Under the left side of a quadcopter's frame, motor and lamp wires lie in a hollow web and two open strut channels; this part closes them, carries no flight load, and is needed 100,000 times a year. In mm, with x left, y aft, z up from the ground midway between the rotors, the web's underside is at z 16.2, from the body's side arc through (21.6, −80), (20.9, 0), (16.2, 72) out to x 65.4, between y ±45 and two ducts at (65, ±47.5) whose walls span radii 40.2 to 41.3, thickened to 41.8 inside the web; bosses for 1.7 screws face down at z 18.6 at (24.5, ±28.6) and (58.5, 0). The struts, 4.8 wide with a 2.9 channel, leave the duct axes at 143° (front) and 217° (rear) from +x, their undersides at z = 16.3 − 0.12d − 0.0074d², d = 40.7 − radius, and end at a pod rim of radius 10.2, above a foot with a 4.8 wide notch.

Both struts and the web can share one cover, which saves a part and its screws. It is an ABS moulding: a flat plate 1 mm thick with two curved arms, all drawn along z.

The plate's round edges have a radius of 41.0 mm. They lap 0.8 mm under the thickened duct walls and stay 0.8 mm clear of the air passage.

The arms are 4.4 mm wide, slightly narrower than the struts, and follow their curve 0.12 mm below them. Screws at the arm tips would need bosses in a 2.9 mm channel. Instead each arm ends in a tongue 2.6 mm wide that passes the pod's rim through the channel and springs into the foot's notch.

At the three frame bosses the plate rises in cups with a 1 mm seat. Their wells are 2.4 mm deep, so the screw heads sit below the surface.

The model, in CadQuery:

```python
"""Left wire cover."""

import math
import cadquery as cq

ROTOR_X, ROTOR_Y = 65, 47.5
SIDES = (1, -1)
CLEAR = 1.9
WELL = 3.5
DRAFT = 0.6  # bosses, ribs and core pins
PLAN = [(21.6, -80), (20.9, 0), (16.2, 72)]  # the flank at the seam is the arc through these
WAIST = 45
DUCT_BOTTOM = 16.2
DUCT_SKIN = [(41.3, DUCT_BOTTOM)]
WEB_END = 65.4
STRUT_ANGLES = (143, 23, 263)  # front left duct; the first carries the wires
STRUT_R = (9.4, 40.7)
STRUT_W = 4.8
CHANNEL_W = 2.9
POD_R = (10.2, 9.5)
COVER_T, COVER_SCREWS, COVER_SEAT = 1, [(24.5, -28.6), (24.5, 28.6), (58.5, 0)], 17.6
TONGUE_W, TONGUE_R = CHANNEL_W - 0.3, POD_R[0] + 0.2  # each arm of a wire cover ends in a tongue that passes the pod's rim


def slope(degrees):
    return math.tan(math.radians(degrees))


def posts(spots, d, tip, root, draft=DRAFT):
    """Round bosses or core pins along z: d across at the tip, growing toward the root."""
    high, way = abs(root - tip), math.copysign(1, root - tip)
    return cq.Workplane("XY").newObject(
        [
            cq.Solid.makeCone(d / 2, d / 2 + high * slope(draft), high, cq.Vector(x, y, tip), cq.Vector(0, 0, way))
            for x, y in spots
        ]
    )


def flank(z0, z1, inset):
    """The +x half of the body's plan, from z0 to z1."""
    start, middle, end = [(x - inset, y) for x, y in PLAN]
    return (
        cq.Workplane("XY", origin=(0, 0, z0))
        .moveTo(0, start[1])
        .lineTo(*start)
        .threePointArc(middle, end)
        .lineTo(0, end[1])
        .close()
        .extrude(z1 - z0)
    )


def strut_z(r):
    """Height of a strut's underside at radius r: it rises from the pod and levels off at the duct."""
    return DUCT_BOTTOM + 0.1 - 0.12 * (STRUT_R[1] - r) - 0.0074 * (STRUT_R[1] - r) ** 2


def arch(half_section, r0, r1):
    """A symmetrical section carried along a strut's curve, on the +x axis."""
    section = half_section + [(-y, z) for y, z in half_section[::-1]]
    wires = []
    for t in (0, 0.2, 0.4, 0.6, 0.8, 1):
        r = r0 + (r1 - r0) * t
        wires.append(cq.Wire.makePolygon([cq.Vector(r, y, strut_z(r) + z) for y, z in section], close=True))
    return cq.Workplane(obj=cq.Solid.makeLoft(wires))


def wire_cover():
    """Closes the web's pocket and both wire struts from below."""
    top, under = DUCT_BOTTOM, DUCT_BOTTOM - COVER_T
    shoulders = (
        cq.Workplane("XY")
        .pushPoints([(TONGUE_R / 2, s * (TONGUE_W / 2 + STRUT_W) / 2) for s in SIDES])
        .rect(TONGUE_R, STRUT_W - TONGUE_W / 2)
        .extrude(top)
    )
    above = cq.Workplane("XY", origin=(0, 0, top)).box(100, 100, 10, centered=(True, True, False))
    arm = (
        arch([(STRUT_W / 2 - 0.2, -0.12 - 1.1), (STRUT_W / 2 - 0.2, -0.12)], STRUT_R[0], STRUT_R[1] + 1.2)
        .cut(shoulders)
        .cut(above)
        .rotate((0, 0, 0), (0, 0, 1), STRUT_ANGLES[0])
        .translate((ROTOR_X, -ROTOR_Y, 0))
    )
    ducts = (
        cq.Workplane("XY", origin=(0, 0, under - 1))
        .pushPoints([(ROTOR_X, s * ROTOR_Y) for s in SIDES])
        .circle(DUCT_SKIN[0][0] - 0.3)
        .extrude(COVER_T + 2)
    )
    return (
        cq.Workplane("XY", origin=(0, 0, under))
        .polyline([(15, 0.3 - WAIST), (WEB_END - 0.2, 0.3 - WAIST), (WEB_END - 0.2, WAIST - 0.3), (15, WAIST - 0.3)])
        .close()
        .extrude(COVER_T)
        .cut(ducts)
        .cut(flank(10, 20, 0.2))
        .union(arm)
        .union(arm.mirror("XZ"))
        .union(posts(COVER_SCREWS, WELL + 1.8, COVER_SEAT + 1, top - 0.3))
        .cut(posts(COVER_SCREWS, WELL, COVER_SEAT, under - 1))
        .cut(posts(COVER_SCREWS, CLEAR, COVER_SEAT + 2, top))
    )


result = wire_cover()
```
